Between two rows of battery cells stands a steel channel that ties the cradle's end plates together. This part closes its open side.

The channel is 3 mm mild steel, 201 mm high, 27 mm deep and 592.1 mm long, starting at the rear plate. Its back has four windows, 130 mm high and 112 mm long with 20 mm corners, at 128 mm pitch about a point 298.05 mm from the rear plate. At the front a nut bar 24 mm wide and 8 mm thick fills the space between the channel's back and this part, and joins the two. The bar's outer face is 596.1 mm from the rear plate.

The finished wall is 30 mm thick, and a cell liner is glued flat to it. Aged cells push with 20,000 N a row; the wall takes 0.645 of both rows, 25,800 N, acting 15 mm from the channel's back. 1,000 a year, dry rooms.

Left open, the channel would be pulled 8 mm off its centroid. At a window its edge would see 25,800 / 345 + 25,800 × 7.84 × 19.8 / 22,250 = 255 MPa, above the 235 MPa of S235. A 3 mm plate across the open side makes it a box with 549 mm² at the windows. The pull then runs almost through the centroid, at 47 MPa.

The plate repeats the channel's four windows. That keeps the two walls nearly equal in section, and so keeps the pull central. A plate without windows would move the centroid toward itself.

It is 198 mm high, which leaves 1.5 mm of the channel's edge showing at top and bottom for the weld. At the front it stops 4 mm short of the nut bar's outer face, again for the weld.

A flat laser-cut blank of S235 is enough. It is welded on and coated with the case.

CAD program (build123d, mm):

```python
"""Divider cheek. Closes the channel to a box; it stands back from the edges for the weld.

x = 0 is the face that lies on the channel, y runs along the height; z = 0 is 298.05 mm from the rear plate, and z runs to the front.
"""

from build123d import *

CELL_T = 71.7
ROW = 8
SEPARATOR = (175, 204, 0.5)
CELL_PAD, PAD_SQUEEZE = (170, 200, 3), 1  # microcellular polyurethane, 100 kPa when squeezed by a quarter
CELL_GAP = SEPARATOR[2] + CELL_PAD[2] - PAD_SQUEEZE
CELL_PITCH = CELL_T + CELL_GAP
STACK = ROW * CELL_PITCH + CELL_GAP  # the pads press a new row with 4.3 kN; 3 kN if every cell is 0.5 thin, 7 kN if 0.5 thick
FRAME_H = 201
FRAME_T = 3
FRAME_WINDOW, FRAME_WINDOW_PITCH = (130, 112, 20), 128
PLATE_CORNER = 3
WELD_STEP = 4


def frame_windows():
    with BuildSketch(Plane.YZ) as windows:
        with GridLocations(0, FRAME_WINDOW_PITCH, 1, ROW // 2):
            RectangleRounded(*FRAME_WINDOW)
    return windows.sketch


with BuildPart() as cheek:
    with BuildSketch(Plane.YZ):
        with Locations((0, -WELD_STEP / 2)):
            RectangleRounded(FRAME_H - FRAME_T, STACK - WELD_STEP, PLATE_CORNER)
    extrude(amount=FRAME_T)
    extrude(frame_windows(), amount=FRAME_T, mode=Mode.SUBTRACT)

result = cheek.part
```
